A drone's mapping camera tilts on a hollow-shaft motor at its side. The part wanted here ties motor, camera and camera housing together. All positions are from the motor's axis, x forward and z up, in mm.

On the outer side, the motor's face has four M3 threads on a 25 mm circle, at 45° to the axes. Cables come through its centre in a bush 11 across. On the inner side, the camera's flat flank lies against the part, held by M3 at (±24.3, 13.8). The forward one of these is the stud of a stop pin on the outer side. The printed housing has an open side, 80 × 48 with 4 mm corners, which the part closes; its M3 threads are at (±34, ±18).

Allow for a camera of 1 kg, centred 27 mm from the part's inner face, at 4 g. At the end of travel the motor's 0.4 N m acts on the stop pin. Light rain; 200 a year.

Everything meets on two parallel faces, so a flat plate does the job: 5052-H32 sheet, 3 mm thick, cut by laser, tumbled and anodised.

The camera's weight at 4 g is 39 N, which bends the plate with 39 × 27 = 1,060 N mm. Across the centre hole 37 mm of width remains, so the stress is 1,060 / (37 × 3²/6) = 19 MPa. The stop pin sits 28 mm from the axis and sees 0.4 / 0.028 = 14 N, which is small.

The 3 mm also leaves room for countersinks. The motor's four screws enter from the inner side, where the camera lies flat against the plate, so their heads must be flush; the 6.8 mm countersinks take 1.7 mm and leave 1.3 mm under them.

The outline follows the housing, 80 × 48 mm with 4 mm corners, and so serves as its lid. The centre hole is 11.1 mm for the bush. The six other holes are plain, 3.4 mm.

CAD program (build123d, mm):

```python
"""Camera plate, drawn lying flat: x is forward, y is up (the brief's z), and z runs from the outer face, at 0, to the inner one."""

from math import asin, cos, degrees, radians, sin
from build123d import *

M3_CLEAR = 3.4
M3_SINK = 6.8
SLEEVE_BUSH_HOLE = 11.1
SHEET = 3
GIMBAL_PCD = 25
CAMERA = (80, 60, 48)
YOKE_WIDTH = 28
PITCH_STOPS = (-23, 113)
STOP_PIN = 6
R_STOP_PIN = 28
PITCH_PIN_ANGLE = 180 - degrees(asin((STOP_PIN + YOKE_WIDTH) / 2 / R_STOP_PIN)) - PITCH_STOPS[1]
CAMERA_SCREWS = [(x, z) for x in (-34, 34) for z in (-18, 18)]


def polar(r, angle):
    return r * cos(radians(angle)), r * sin(radians(angle))


def circle_of(r, count, first=0):
    return [polar(r, first + 360 * k / count) for k in range(count)]


GIMBAL_SCREWS = circle_of(GIMBAL_PCD / 2, 4, 45)
CORE_SCREWS = [polar(R_STOP_PIN, angle) for angle in (180 - PITCH_PIN_ANGLE, PITCH_PIN_ANGLE)]  # the second is the stud of the pitch axis's stop pin

with BuildPart() as plate:
    with BuildSketch():
        RectangleRounded(CAMERA[0], CAMERA[2], 4)
    extrude(amount=SHEET)
    Hole(SLEEVE_BUSH_HOLE / 2)
    with Locations(*CAMERA_SCREWS, *CORE_SCREWS):
        Hole(M3_CLEAR / 2)
    with Locations(*[(x, y, SHEET) for x, y in GIMBAL_SCREWS]):
        CounterSinkHole(M3_CLEAR / 2, M3_SINK / 2, counter_sink_angle=90)

result = plate.part
```
